This is the outer half of a toy robot's left upper arm; the joint plane with the inner half is z = 0. Datum, in mm: the shoulder's axis, x rearward along the arm, y up, z outward.
1. The inner half has two dowels, 1.8 thick and 1.8 high, at x 5.5 and -3.4. The two halves are never opened again.
2. The elbow turns about (-9.8, 0). Its link has a ball of 7.2 mm between flats 4.4 apart, and a trunnion of 3.2 that reaches z 3.4. A rubber ring on the inner side presses the link's outer flat against this half at z 2.25.
3. The forearm swings through 38 degrees, and its root comes as near as x -12.6.
4. A 90 N pull on the forearm brings 45 N to this trunnion.
5. The arm should look ribbed. 200,000 a year.

ABS bonds well to itself, which suits halves that stay closed. The shell is 1.3 mm thick and hollow from the rear to a web at x -4.9. From there forward it is solid round the elbow, where the load comes in.

The seat is part of a ball, 3.7 mm in radius, with a flat cheek at z 2.25 for the link. It flares toward the mouth to let the link's neck swing. A blind hole of 3.3 mm takes the trunnion. Between the chamfers 3.2 x 0.8 mm bears, and 45 N on that gives about 18 MPa. Outside, 0.7 to 1 mm of plastic closes the hole, so no pin shows.

Two posts of 3.8 mm have holes of 1.85 mm for the dowels, which line up the trunnion holes of both halves before the bond sets. The ribbed look is six cross grooves between two border lines, all only 0.3 mm deep, so the shell keeps most of its thickness.

The part in CadQuery (millimetres):

```python
"""Upper arm outer left. It is drawn as the right one, with x forward, and mirrored at the end."""

from math import cos, hypot, radians, sin, tan
import cadquery as cq

DRAFT = 0.7
LEAN = tan(radians(DRAFT))
LEAD_IN = 0.3
ARM_WALL = 1.3
UPPER_ARM = [(-10.6, 0.9, 0.7), (-10.1, 2.3, 1.8), (-8.8, 3.8, 2.9), (-6, 5.4, 4.2), (-2, 6.3, 4.8), (3, 6.1, 4.8), (7.5, 5.2, 4.5),
             (10.8, 4.8, 4.4), (12.6, 5.1, 4.7)]  # x, half height, half width
ARM_RIBS, ARM_DOWELS, BLISTER, BLISTER_R = (-7.8, -5.6, -3.2, -0.7, 1.8, 4.3), (-5.5, 3.4), (0.4, -3.9), 3.6
MOUTH_BEAD = [(11.3, -0.4), (11.8, 0.25), (12.3, 0.3), (12.6, 0)]  # x, and how far it stands out from the mouth
ELBOW_X = 9.8
KNUCKLE_R, KNUCKLE_W, KNUCKLE_PLAY, MOUTH_FLARE, ARM_WEB_X = 3.6, 4.4, 0.1, 0.09, 4.9
TRUNNION_D = 3.2
TRUNNION_END = 3.35


def polar(r, angle):
    return r * cos(radians(angle)), r * sin(radians(angle))


def post(x, z0, z1, d, lean=LEAN):
    """A round peg, d across at its start, narrowing by its draft."""
    return turned([(0, z0), (d / 2, z0), (d / 2 - lean * (z1 - z0), z1), (0, z1)], x)


def block(x0, x1, y0, y1, z0, z1):
    return cq.Workplane("XY", origin=(x0, y0, z0)).box(x1 - x0, y1 - y0, z1 - z0, centered=False)


def turned(rows, x=0):
    """A body of revolution about z through rows (r, z)."""
    return cq.Workplane("XZ", origin=(x, 0, 0)).polyline(rows).close().revolve(360, (0, 0, 0), (0, 1, 0))


def pin_hole(x, mouth, floor, d):
    """A bore with a lead-in chamfer at its mouth, d across at its floor."""
    r = d / 2
    return turned([(0, mouth), (r + LEAD_IN, mouth), (r, mouth + LEAD_IN), (r, floor), (0, floor)], x)


def stroke(points, width, z0, z1):
    """A groove of even width along a smooth line."""
    left, right = [], []
    for k, (x, y) in enumerate(points):
        (x0, y0), (x1, y1) = points[max(k - 1, 0)], points[min(k + 1, len(points) - 1)]
        scale = width / 2 / hypot(x1 - x0, y1 - y0)
        dx, dy = -(y1 - y0) * scale, (x1 - x0) * scale
        left.append((x + dx, y + dy))
        right.append((x - dx, y - dy))
    return (
        cq.Workplane("XY", origin=(0, 0, z0))
        .spline(left)
        .lineTo(*right[-1])
        .spline(right[::-1])
        .close()
        .extrude(z1 - z0)
    )


def oval(x, h, w):
    return cq.Wire.makeEllipse(h, w, cq.Vector(x, 0, 0), cq.Vector(1, 0, 0), cq.Vector(0, 1, 0))


MOUTH_X = UPPER_ARM[-1][0]


def upper_arm_body(inset=0.0):
    rows = [(x + inset * max(0, -x - 6) / 4.6, h - inset * min(1, h / 4), w - inset * min(1, w / 3)) for x, h, w in UPPER_ARM]
    return cq.Workplane(obj=cq.Solid.makeLoft([oval(*row) for row in rows]))


def mouth_bead():
    """It stands out above and below; at the sides it stays within 4.8 mm of the joint plane, so that the inner half clears the torso, and this half matches it."""
    _, h, w = UPPER_ARM[-1]
    return cq.Workplane(obj=cq.Solid.makeLoft([oval(x, h + out, w + min(out, 0.05)) for x, out in MOUTH_BEAD], True))


def knuckle_seat():
    """Half a ball that flares out to the mouth, between two flat cheeks."""
    r, reach, cheek = KNUCKLE_R + KNUCKLE_PLAY, MOUTH_X - ELBOW_X + 1, (KNUCKLE_W + KNUCKLE_PLAY) / 2
    return (
        cq.Workplane("XY")
        .moveTo(-r, 0)
        .threePointArc(polar(r, 135), (0, r))
        .lineTo(reach, r + MOUTH_FLARE * reach)
        .lineTo(reach, 0)
        .close()
        .revolve(360, (0, 0, 0), (1, 0, 0))
        .intersect(block(-9, 9, -9, 9, -cheek, cheek))
        .translate((ELBOW_X, 0, 0))
    )


def upper_arm_half():
    """The shell on one side of the middle: hollow as far as a web, and solid round the seat and the trunnion's hole."""
    web = (
        cq.Workplane("XZ")
        .polyline([(-20, -1), (ARM_WEB_X, -1), (ARM_WEB_X - LEAN * 10, 9), (-20, 9)])
        .close()
        .extrude(9, both=True)
    )
    room = upper_arm_body(ARM_WALL).intersect(web)
    for x in ARM_DOWELS:
        room = room.cut(post(x, 0.1, 6, 3.8, -LEAN))
    half = upper_arm_body().intersect(block(-15, MOUTH_BEAD[1][0], -9, 9, 0, 8))
    half = half.union(mouth_bead().intersect(block(0, 15, -9, 9, 0, 8)))
    r, cheek, floor = (TRUNNION_D + KNUCKLE_PLAY) / 2, (KNUCKLE_W + KNUCKLE_PLAY) / 2, TRUNNION_END + KNUCKLE_PLAY
    hole = turned([(0, cheek), (r + 0.15, cheek), (r, cheek + 0.15), (r, floor - 0.2), (r - 0.2, floor), (0, floor)], ELBOW_X)
    return half.cut(room).cut(knuckle_seat()).cut(hole)


def blister():
    ball = cq.Workplane("XY").sphere(BLISTER_R).rotate((0, 0, 0), (0, 1, 0), 90).translate((*BLISTER, 0))
    return ball.intersect(block(-9, 9, -9, 0, 0, 9)).cut(upper_arm_body(ARM_WALL / 2))


def make_upper_arm_outer_right():
    outline = [(-8.6, 1.6), (-5.5, 4), (-1, 4.6), (5.6, 3.6), (5.6, -3.4), (2.5, -3.4), (-1, -4.4), (-5.5, -4), (-8.6, -1.6)]
    patch = cq.Workplane("XY", origin=(0, 0, 1)).polyline(outline).close().extrude(7)
    lines = stroke(outline[:4], 0.4, 1, 8).union(stroke(outline[4:], 0.4, 1, 8))
    for x in ARM_RIBS:
        lines = lines.union(stroke([(x + 0.5, -6), (x - 0.3, 0), (x + 0.3, 6)], 0.5, 0.5, 9).intersect(patch))
    half = upper_arm_half().union(blister()).cut(lines.cut(upper_arm_body(0.3)))
    for x in ARM_DOWELS:
        half = half.cut(pin_hole(x, 0.1, 3.2, 1.85))
    return half


result = make_upper_arm_outer_right().mirror("YZ")
```
